- Closes the cell bay in the underside of a classroom robot. Teachers open it with a hex key to change four AA cells.
- The screws must stay in the robot when it is off.
- Datum: middle of the bay, which is 60 mm across and 74 mm long, in a flat metal floor.
- Four M3 button-head screws, heads 5.7 mm across, sit in fixed nuts at ±35.5 mm across and ±24 mm along.
- Free room on the underside: 43.5 mm ahead of the datum, 38.7 mm behind and 50 mm to each side.
- The ground is 15.5 mm below the floor.
- Load: the cells' own weight, 92 g, should they come loose.
- 1,500 a year. The floor round it is blue anodised aluminium.

If the screws are to stay, the cover has to pass over their heads. I give it four keyholes: a slot 3.4 mm wide and, 5 mm behind the screw's seat, a round of 6.4 mm for the 5.7 mm head. With the screws eased, the hatch slides forward 5 mm and drops off.

The room decides the length. At 76 mm it overlaps the bay by 1 mm at each end, and its front edge comes to 43 mm when slid, 0.5 mm short of the limit. Across, it is 82 mm wide, so the keyholes lie outside the bay, 2.3 mm from its edge.

It is laser-cut from 1.5 mm aluminium 5052-H32 and anodised blue. The cells weigh less than 1 N, so the sheet needs no folds. Plate and screw heads together stand about 3.2 mm below the floor and leave 12.3 mm to the ground. The corners are rounded at 4 mm.

The part in FreeCAD (millimetres):

```python
"""Hatch. Closes the bay under the cells. With its screws eased it slides forward and comes off; they stay in the floor.

The middle of the bay is at x = 0, y = pack_y (79.4); forward is -Y, and z = 0 is the face toward the ground."""

import math

import FreeCAD as App
import Part
from FreeCAD import Vector

sides = (1, -1)
m3_hole = 3.4
sheet = 1.5
axle_y = 100
bolt_x = 20.6
pack_y = axle_y - bolt_x
hatch = (82, 76)
hatch_pitch = (71, 48)
keyhole_d, keyhole_slide = 6.4, 5
hatch_screws = [(s * hatch_pitch[0] / 2, pack_y + t * hatch_pitch[1] / 2) for t in sides for s in sides]

plate = Part.makeBox(hatch[0], hatch[1], sheet, Vector(-hatch[0] / 2, pack_y - hatch[1] / 2, 0))
plate = plate.makeFillet(4, [e for e in plate.Edges if e.BoundBox.ZLength > sheet / 2])

# The keyhole: a slot from the screw's place, opening into the round that passes its head
slot_r, head_r = m3_hole / 2, keyhole_d / 2
neck_y = keyhole_slide - math.sqrt(head_r**2 - slot_r**2)
neck_right, neck_left = Vector(slot_r, neck_y, 0), Vector(-slot_r, neck_y, 0)
end_right, end_left = Vector(slot_r, 0, 0), Vector(-slot_r, 0, 0)
outline = Part.Wire([
    Part.Arc(neck_right, Vector(0, keyhole_slide + head_r, 0), neck_left).toShape(),
    Part.LineSegment(neck_left, end_left).toShape(),
    Part.Arc(end_left, Vector(0, -slot_r, 0), end_right).toShape(),
    Part.LineSegment(end_right, neck_right).toShape(),
])
keyhole = Part.Face(outline).extrude(Vector(0, 0, sheet))

result = plate.cut([keyhole.translated(Vector(x, y, 0)) for x, y in hatch_screws])
Part.show(result)
```
